Design the shaft of a 900 W brake motor that drives a robot's gear. Positions are in mm from the motor's flange face; minus is toward the gear.

- Pinion: keyed bore 14, from −35 to −10, held by a screw in the shaft's end.
- Lip seal for an 18 mm shaft, from −5 to 2, with grease on one side.
- Ball bearing 6004 (20 × 42 × 12), from 5 to 17.
- Rotor hub: bore 24 (+0.021/0), from 19 to 44, a press fit that carries torque without a key.
- Ball bearing 6002 (15 × 32 × 9), from 52 to 61.
- Brake rotor: keyed bore 14, from 63 to 81.
- Encoder: bore 8, from 108 to 125.
- Keys are 5 × 5 × 16 mm.
- Peak torque 11 N m, up to 2,300 rpm, frequent reversals.
- 900 a year, three to a robot.

Seven parts go on this shaft, so the order of diameters comes first. The largest is a 26 mm shoulder at 17 to 19 mm. From there the steps fall toward both ends: 20, 18 and 14 mm to the front, and 24, 19, 15, 14 and 8 mm to the rear. Every part slides over smaller steps to its own seat. The whole is 160 mm long.

Keyways and reversals call for a tough steel, so I turn it from 42CrMo4 bar, tempered as sold. At the pinion a 3 mm keyway leaves 11 mm of core: 16 × 11,000 / (π × 11³) = 42 MPa in torsion. The M5 thread in the end, which draws the pinion on, weakens it a little more.

The rotor seat is 24.05 mm, +0.015/0, for the press fit. The bearing seats are 0.01 mm over size. The seal's track runs from −10 to 4 mm and is hardened and ground, because a lip wears a groove in a soft turned surface.

CAD program (build123d, mm):

```python
"""Motor shaft."""

import math
from collections import namedtuple
from build123d import *

X, Y, Z = Vector(1, 0, 0), Vector(0, 1, 0), Vector(0, 0, 1)
DRILL_POINT = 140
Flat = namedtuple("Flat", "at up along length width stock")  # a face, with the stock above it
Ring = namedtuple("Ring", "at up outer inner height spigot", defaults=(0,))  # a round face; spigot: height of the pilot left inside it
Bore = namedtuple("Bore", "at up steps")  # steps: (diameter, depth, diameter as cast)
Slot = namedtuple("Slot", "a b up width height")  # a round-ended pocket with its floor from a to b
Bevel = namedtuple("Bevel", "a b up d")  # the track of a 90 degree chamfer mill whose tip runs from a to b
Undercut = namedtuple("Undercut", "at up d width bore")  # a groove or back face inside a bore
Drilled = namedtuple("Drilled", "at up d depth sink point", defaults=(None, DRILL_POINT))  # sink: a counterbore's (diameter, depth)
Reamed = namedtuple("Reamed", "at up d depth")
Tapped = namedtuple("Tapped", "at up d depth")
Round = namedtuple("Round", "start outside inside crown", defaults=((), 0))  # turned about z, in steps of (diameter, up to z); crown: the last edge's radius
Seal = namedtuple("Seal", "bore outside width")


def frame(at, up):
    """The plane through a point that faces up; its x follows the piece's x where it can."""
    return Plane(at, x_dir=Y if abs(up.X) > 0.99 else X - up * up.X, z_dir=up)


LEAD_IN = 0.5
CHAMFER_REACH = 35
INNER_FIT = 0.01
PITCH = {3: 0.5, 4: 0.7, 5: 0.8, 6: 1, 8: 1.25, 10: 1.5, 12: 1.75, 16: 1.5}
STATOR_Z = 19
MOTOR_SEAL, SEAL_TRACK = Seal(18, 35, 7), (-10, 4)  # the track is hardened and plunge-ground; the bearing passes over it
MOTOR_SHAFT = Round(-35, [(13.99, SEAL_TRACK[0]), (MOTOR_SEAL.bore, SEAL_TRACK[1]), (20 + INNER_FIT, 17), (26, STATOR_Z), (24.05, 44), (19, 52),
                          (15 + INNER_FIT, 61), (13.99, 90), (7.99, 125)])
MOTOR_KEYWAYS = [Slot((4, 0, z), (4, 0, z + 11), X, 5, 4) for z in (-28, 67)]  # DIN 6885 A 5 x 5 x 16
DRAW_TAP = Tapped([(0, 0, MOTOR_SHAFT.start)], -Z, 5, 12)


def outline(*corners):
    """A face round circles (x, y, r), anticlockwise, joined by tangents. r = 0 is a sharp corner, r < 0 a hollow."""
    runs = []
    for (x0, y0, r0), (x1, y1, r1) in zip(corners, corners[1:] + corners[:1]):
        angle = math.atan2(y1 - y0, x1 - x0) - math.acos((r0 - r1) / math.hypot(x1 - x0, y1 - y0))
        normal = Vector(math.cos(angle), math.sin(angle))
        runs.append((Vector(x0, y0) + normal * r0, Vector(x1, y1) + normal * r1))
    edges = []
    for (a, b), (c, _) in zip(runs, runs[1:] + runs[:1]):
        edges.append(Edge.make_line(a, b))
        if (c - b).length > 1e-6:
            edges.append(Edge.make_tangent_arc(b, b - a, c))
    return Face(Wire(edges))


def panel(x0, x1, y0, y1, r=0):
    return outline((x0 + r, y0 + r, r), (x1 - r, y0 + r, r), (x1 - r, y1 - r, r), (x0 + r, y1 - r, r))


def spun(*points, plane=Plane.XY):
    """A section of (radius, height) revolved about the plane's normal."""
    with BuildPart() as body:
        revolve(Face(Wire.make_polygon([(r, 0, z) for r, z in points])), Axis.Z)
    return body.part.moved(plane.location)


def tube(outer, inner, z0, z1, plane=Plane.XY):
    return spun((inner / 2, z0), (outer / 2, z0), (outer / 2, z1), (inner / 2, z1), plane=plane)


def section_of(piece):
    """The (radius, z) corners of a turned piece, anticlockwise, with a lead-in on every outer edge."""
    def stairs(steps):
        return [(d / 2, z) for (d, to), since in zip(steps, [piece.start] + [to for _, to in steps]) for z in (since, to)]

    end = piece.outside[-1][1]
    inside = list(piece.inside) + ([] if piece.inside and piece.inside[-1][1] == end else [(0, end)])
    corners, points = [Vector(p) for p in stairs(piece.outside) + stairs(inside)[::-1]], []
    for before, at, after in zip(corners[-1:] + corners, corners, corners[1:] + corners):
        a, b = at - before, after - at
        if at.X > 0 and a.cross(b).Z > 0:
            size = LEAD_IN if min(a.length, b.length) > 3 * LEAD_IN else 0.3
            size = piece.crown if piece.crown and at.Y == end and a.Y > 0 else size
            points += [at - a.normalized() * size, at + b.normalized() * size]
        else:
            points.append(at)
    return [(round(p.X, 4), round(p.Y, 4)) for p in points]


def drill_point(d, angle=DRILL_POINT):
    return d / 2 / math.tan(math.radians(angle / 2))


def pilot_drill(hole):
    """Diameter and depth of the drill that goes before a tap or reamer."""
    if isinstance(hole, Tapped):
        return round(hole.d - PITCH[hole.d] + 0.001, 1), hole.depth + 2 * PITCH[hole.d]
    return (round(hole.d - 0.2, 1), hole.depth + 1) if isinstance(hole, Reamed) else (hole.d, hole.depth)


def removed_by(cut):
    """The solids that a machined feature takes away."""
    if isinstance(cut, Flat):
        place = Plane(cut.at, x_dir=cut.along, z_dir=cut.up)
        return [Solid.extrude(place * panel(-cut.length / 2, cut.length / 2, -cut.width / 2, cut.width / 2), cut.up * cut.stock)]
    if isinstance(cut, Slot):
        run = Vector(cut.b) - Vector(cut.a)
        place = Plane(cut.a, x_dir=run, z_dir=cut.up)
        return [Solid.extrude(place * outline((0, 0, cut.width / 2), (run.length, 0, cut.width / 2)), cut.up * cut.height)]
    if isinstance(cut, Bevel):
        run, r = Vector(cut.b) - Vector(cut.a), cut.d / 2
        return [Solid.extrude(Plane(cut.a, x_dir=cut.up, z_dir=run) * outline((0, 0, 0), (r, -r, 0), (r, r, 0)), run)]
    if isinstance(cut, Undercut):
        return [tube(cut.d, 0, -cut.width, 0, frame(cut.at, cut.up))]
    if isinstance(cut, Ring):
        r = cut.inner / 2
        wall = [(r - LEAD_IN, cut.height + 1), (r - LEAD_IN, cut.spigot), (r, cut.spigot - LEAD_IN)] if cut.spigot else [(r, cut.height)]
        return [spun((r, 0), (cut.outer / 2, 0), (cut.outer / 2, wall[0][1]), *wall, plane=frame(cut.at, cut.up))]
    if isinstance(cut, Bore):
        points, top = [(0, 0)], 0
        for d, depth, _ in cut.steps:
            points += [(d / 2 + LEAD_IN, -top), (d / 2, -top - LEAD_IN), (d / 2, -depth)] if top < CHAMFER_REACH else [(d / 2, -top), (d / 2, -depth)]
            top = depth
        return [spun(*points, (0, -top), plane=frame(cut.at, cut.up))]
    d, depth = pilot_drill(cut)
    mouth = cut.sink if isinstance(cut, Drilled) else (cut.d, cut.depth)
    points = [(mouth[0] / 2, 0), (mouth[0] / 2, -mouth[1]), (d / 2, -mouth[1])] if mouth else [(d / 2, 0)]
    hole = spun((0, 0), *points, (d / 2, -depth), (0, -depth - drill_point(d, getattr(cut, "point", DRILL_POINT))))
    return [hole.moved(frame(p, cut.up).location) for p in cut.at]


def listed(*features):
    """Features one by one, out of lists and out of tables by side."""
    for feature in features:
        if isinstance(feature, (list, dict)):
            yield from listed(*(feature.values() if isinstance(feature, dict) else feature))
        else:
            yield feature


def machine(*features):
    """Cuts machined features from the piece that is being built."""
    if features:
        add([solid for feature in listed(*features) for solid in removed_by(feature)], mode=Mode.SUBTRACT)


def turned(piece, *features):
    with BuildPart() as part:
        add(spun(*section_of(piece)))
        if piece.crown:
            d, end = piece.outside[-1]
            with Locations((0, 0, end - piece.crown)):
                Torus(d / 2 - piece.crown, piece.crown)
        machine(*features)
    return part.part


result = turned(MOTOR_SHAFT, MOTOR_KEYWAYS, DRAW_TAP)
```
